Behind this piece a quarter-turn lock's tongue catches, to hold a robot's cabinet door shut against a rubber buffer. Take the door's outer face and the cabinet's end wall as datums. The tongue's outward face lies 18.5 mm behind the door's face; the tongue is 20 mm wide and its tip comes to 39 mm from the wall, with the lock's axis 84 mm from it. Two M4 threads in the wall, 41 mm behind the door's face and 60 mm apart in height, are free for it; the tongue lies 9 mm below their middle. The welded frame may stray by 1 mm. Someone may pull on the locked door with 150 N. Oil mist gets in, and 120 are wanted each year.

The two screws are in the wall and the tongue is parallel to the door, so the piece is an angle: one leg on the wall, one reaching in front of the tongue.

It is S235, 2.66 mm thick, laser cut, bent once at an inside radius of 3 mm and zinc plated against the mist. The catching leg ends 59 mm from the wall, which gives the tongue a grip of 20 mm, and it leaves 0.2 mm of play. At 84 mm high it covers both screws and the tongue between them.

The screw holes are slots of 7.5 x 4.5 mm. They give a 4 mm screw 1.75 mm each way, more than the frame strays, and set how hard the door presses on its buffer.

The weakest section is at the slots: 150 N × 58 mm over 88 mm³ is 98 MPa, well under the yield of 235.

The part in CadQuery (millimetres):

```python
"""Lock keeper, where it sits in the robot: z runs up from the floor, the wall is at x = 325 and the door's outer face at y = -280."""

import cadquery as cq

GAUGE = 2.66
THREE_8 = 9.53
FIVE_8 = 15.88
CLEAR = {2.5: 2.9, 3: 3.4, 4: 4.5, 5: 5.5, 6: 6.6, 8: 9}
HALF_WIDTH = 280
TOP_Z = 282
BASE_TOP = TOP_Z + THREE_8
DECK_TOP = 820
DECK_Z = DECK_TOP - FIVE_8
SKIN_END = 325
TUBE = 30
RAIL_Y = 239
FLANGE_END = RAIL_Y - 13
POST_MID = (BASE_TOP + DECK_Z - TUBE) / 2
SKIN_SCREWS = (-200, -30, 30, 200)
LOCK = dict(deep=18)
TONGUE_Y = LOCK["deep"] + 0.5 - HALF_WIDTH
KEEPER = dict(edge=266, half=42, r=3, play=0.2, screws=SKIN_SCREWS[1:3])


def keeper():
    """The angle that the tongue turns behind; its slots set the door against the buffer"""
    inside = TONGUE_Y - KEEPER["play"]
    outside = inside - GAUGE
    bend = KEEPER["r"] + GAUGE
    angle = (
        cq.Workplane("XY", origin=(0, 0, POST_MID - KEEPER["half"]))
        .moveTo(SKIN_END, -FLANGE_END)
        .lineTo(SKIN_END, outside + bend)
        .tangentArcPoint((SKIN_END - bend, outside), relative=False)
        .lineTo(KEEPER["edge"], outside)
        .lineTo(KEEPER["edge"], inside)
        .lineTo(SKIN_END - bend, inside)
        .tangentArcPoint((SKIN_END - GAUGE, inside + KEEPER["r"]), relative=False)
        .lineTo(SKIN_END - GAUGE, -FLANGE_END)
        .close()
        .extrude(2 * KEEPER["half"])
        .edges("|X and >Y").fillet(5)
        .edges("|Y and <X").fillet(5)
    )
    slots = (
        cq.Workplane("YZ", origin=(SKIN_END, 0, 0))
        .pushPoints([(-RAIL_Y, POST_MID + z) for z in KEEPER["screws"]])
        .slot2D(CLEAR[4] + 3, CLEAR[4])
        .extrude(2 * GAUGE, both=True)
    )
    return angle.cut(slots)


result = keeper()
```
